This part steadies the upper end of a vertical ball screw and carries a brake. Datum: the screw's axis, and the top face of a rubber end-stop ring (z = 0).
- End-stop ring, 38 outside and 27 inside, glued underneath. The lift can push it upward with 6.4 kN.
- Screw: 25 mm thread, ending in a 6004 bearing (42 x 12) whose lower face is at z = 8. The screw's growth must be free by 0.5 mm.
- Brake: flange 87 mm, seated at z = 30, three M4 screws on a 72 mm circle.
- Mounting wall, of mild steel: a milled seat 46 mm behind the axis, 1 deep, 104 wide and 32 high from z = 0 up, with two M8 threads at ±35 and z = 10, reached from the front only.
- The bearing must line up with the lift's rails.
- 150 a year.

The bearing here only guides, so the one hard load is the end stop. I leave a 7 mm floor under the bearing's seat, with a 27 mm bore for the screw. The rubber ring presses about 5 mm inside the seat's edge, and 6.4 kN gives roughly 28 MPa of bending. Aluminium 6061-T6 takes that easily and mills fast.

The block is 90 mm square, so the 87 mm brake flange rests on it fully, and 30 mm high. The 42 mm seat is bored 23 deep from above. The bearing slides in it, 0.8 mm free below and 10.2 above, so the screw can grow.

The seat is bored parallel to the block's back, since that face sets the screw against the rails. Two 9 mm holes run right through for M8 screws from the front, and their clearance allows lining up. Friction alone falls short of the end stop's push: two M8 screws of class 8.8 clamp with about 16 kN each, which at a friction of 0.15 holds 4.8 kN of the 6.4. So a lip along the block's back, 88 wide and 1.5 thick, rises 1.8 mm beside the brake, 1 mm clear of its flange, and the block is fitted hard up with this lip against the seat's upper shoulder. At 31.8 mm in all, the block has 0.2 to go into the 32 mm seat, and stands that much above the lower shoulder. Over 88 x 1 mm the push is then 73 MPa, which the aluminium and the wall's steel both take. The hold against the end stop's push is still to be tested.

CAD program (build123d, mm):

```python
"""Top housing. The bearing floats in it, and the brake stands on it."""

import math
from build123d import *

INNER = 320  # the mounting wall's far face; in X, like SCREW_X
PLATE_T = 10
BACK = INNER + PLATE_T
FACING = 1
SCREW_X = 375
SCREW_D = 25
HOUSING_W = 90
HOUSING_X = BACK - FACING - SCREW_X
HOUSING_BOLT_Y, HOUSING_BOLT_Z = 35, (10, 30)  # this block has the row at z = 10 only
TOP_HOUSING_L = 30
TOP_LIP = (1.5, 88, 1.8)  # along the back, behind the brake; takes the end stop's push to the upper shoulder of the wall's seat
TOP_FLOOR = 7  # under the floating bearing's seat; the end-stop ring bears on it
BRAKE_PCD = 72
PITCH = {3: 0.5, 4: 0.7, 5: 0.8, 6: 1, 8: 1.25, 10: 1.5}
CLEAR = {3: 3.4, 4: 4.5, 5: 5.5, 6: 6.6, 8: 9, 10: 11}  # ISO 273 medium
BEARINGS = {"6001": (12, 28, 8), "6004": (20, 42, 12), "6802": (15, 24, 5), "6900": (10, 22, 6), "7204": (20, 47, 14)}
X, Y, Z = Vector(1, 0, 0), Vector(0, 1, 0), Vector(0, 0, 1)
UP, DOWN = (Align.CENTER, Align.CENTER, Align.MIN), (Align.CENTER, Align.CENTER, Align.MAX)
BOTH = (-1, 1)


def aim(at, z=Z, x=None):
    """A place at a point, with its Z axis along z."""
    z = Vector(z)
    return Location(Plane(at, x or (Y if abs(z.X) > 0.9 else X), z))


def ring_of(pcd, count=4, start=45):
    return [(pcd / 2 * math.cos(a), pcd / 2 * math.sin(a)) for a in (math.radians(start + 360 * k / count) for k in range(count))]


def level(points, z=0):
    return [(x, y, z) for x, y in points]


def holes(d, points, out, depth):
    """Plain holes, or threads that go through, from a face that looks along out."""
    with Locations(*[aim(p, out) for p in points]):
        Cylinder(d / 2, depth, align=DOWN, mode=Mode.SUBTRACT)


def tapped(d, points, out, depth):
    """Blind threads, drilled three pitches deeper."""
    core, drilled = d - PITCH[d], depth + 3 * PITCH[d]
    holes(d, points, out, depth)
    holes(core, points, out, drilled)
    with Locations(*[aim(Vector(p) - out * drilled, -out) for p in points]):
        Cone(core / 2, 0, core / 2 / math.tan(math.radians(59)), align=UP, mode=Mode.SUBTRACT)


def lead_in(d, z, way, size=0.5):
    """Chamfers the mouth of a bore along Z."""
    with Locations(aim((0, 0, z), -way)):
        Cone(d / 2 + size, d / 2, size, align=UP, mode=Mode.SUBTRACT)


BRAKE_SCREWS = ring_of(BRAKE_PCD, 3, 90)


def housing_outline():
    """The screw's axis is the origin."""
    with BuildSketch() as outline:
        with Locations((HOUSING_X, 0)):
            Rectangle(HOUSING_W, HOUSING_W, align=(Align.MIN, Align.CENTER))
        chamfer(outline.vertices(), 1)
    return outline.sketch


def housing_bolts(rows):
    """Their clearance lets a block be lined up with the rails."""
    holes(CLEAR[8], [(HOUSING_X + HOUSING_W, s * HOUSING_BOLT_Y, z) for z in rows for s in BOTH], X, HOUSING_W)


seat = BEARINGS["6004"][1]
with BuildPart() as housing:
    extrude(housing_outline(), amount=TOP_HOUSING_L)
    with Locations((HOUSING_X, 0, TOP_HOUSING_L)):
        Box(*TOP_LIP, align=(Align.MIN, Align.CENTER, Align.MIN))
    holes(SCREW_D + 2, [(0, 0, 0)], -Z, TOP_HOUSING_L)
    holes(seat, [(0, 0, TOP_HOUSING_L)], Z, TOP_HOUSING_L - TOP_FLOOR)
    lead_in(seat, TOP_HOUSING_L, Z, 1)
    tapped(4, level(BRAKE_SCREWS, TOP_HOUSING_L), Z, 10)
    housing_bolts(HOUSING_BOLT_Z[:1])

result = housing.part
```
